- Closes the shallow recess in the side of a prosthetic knee frame where a coin vibrator sits, and opens for its replacement.
- Datum: the lower of two M3 threads in the recess floor; x to the rear, z up, in mm. The other thread is at (3.5, 11).
- The vibrator's pocket, 8.5 mm across, is centred at (8.5, 2.5). The vibrator ends 0.3 mm below the floor.
- In front a raised edge comes up from the step to (-13, -2.5), with an inside radius of 6 mm there, and runs to (-1, 8), rounded 13 mm there, and on upward.
- Below, a step 2.4 mm high runs at z = -6 back to x = 5, rounded 9 mm there, then drops to (9, -12).
- The floor ends at the rear from (14, -12) to (16, 10.5), and on top from there to (-8, 19.5).
- No load but knocks and trouser cloth; rain and sweat.
- Yearly need: 300.

A flat plate is enough, as the vibrator lies below the floor and nothing pushes on the cover. It is laser-cut from 1.5 mm sheet of 5052 aluminium, which stands up to sweat, and needs no bending.

At 1.5 mm it lies 0.9 mm below the step beside it, so cloth doesn't catch its edge there. At the rear and on top the edge stands bare, 1.5 mm above the floor, so it is deburred smooth after cutting. The outline follows the recess with 0.5 to 0.8 mm of gap to the raised edges, but only 0.36 mm at its front tip, and stays just inside the floor's free edges. Its corners are rounded, with 13.5 mm where it passes the rounded front edge.

Two plain 3.4 mm holes match the M3 threads. They lie one above the other in front of the vibrator, and together they fix the cover's angle.

The part in CadQuery (millimetres):

```python
"""Service cover, drawn flat: x to the rear, y up the leg, z outward from the recess floor. The brief's datum, the lower thread, is at (20, -15.5)."""

import math
import cadquery as cq

SERVICE_SCREWS, SERVICE_THICK = [(23.5, -4.5), (20, -15.5)], 1.5
SERVICE_COVER = [(18.6, 1.2, 1), (19.8, -7.8, 13.5), (5, -20.7, 1.5), (25.4, -20.7, 9.5), (29.4, -26.7, 1.5), (33.2, -26.7, 1.5), (34.9, -5.4, 4.5)]


def corners(points):
    """A closed outline as (start, middle, end) for each corner."""
    found = []
    for before, here, after in zip(points[-1:] + points[:-1], points, points[1:] + points[:1]):
        tip, radius = cq.Vector(*here[:2]), here[2]
        back, on = (cq.Vector(*before[:2]) - tip).normalized(), (cq.Vector(*after[:2]) - tip).normalized()
        half = back.getAngle(on) / 2
        found.append((tip + back * (radius / math.tan(half)), tip + (back + on).normalized() * (radius / math.sin(half) - radius),
                      tip + on * (radius / math.tan(half))))
    return found


def outline(points, plane="XY"):
    """A closed wire of straights and corner radii."""
    bends = corners(points)
    last = bends[-1][2]
    sketch = cq.Workplane(plane).moveTo(last.x, last.y)
    for start, middle, end in bends:
        sketch = sketch.lineTo(start.x, start.y).threePointArc(middle, end)
    return sketch.close()


cover = (
    outline(SERVICE_COVER)
    .extrude(SERVICE_THICK)
    .faces(">Z")
    .workplane(origin=(0, 0, 0))
    .pushPoints(SERVICE_SCREWS)
    .hole(3.4)
)

result = cover
```
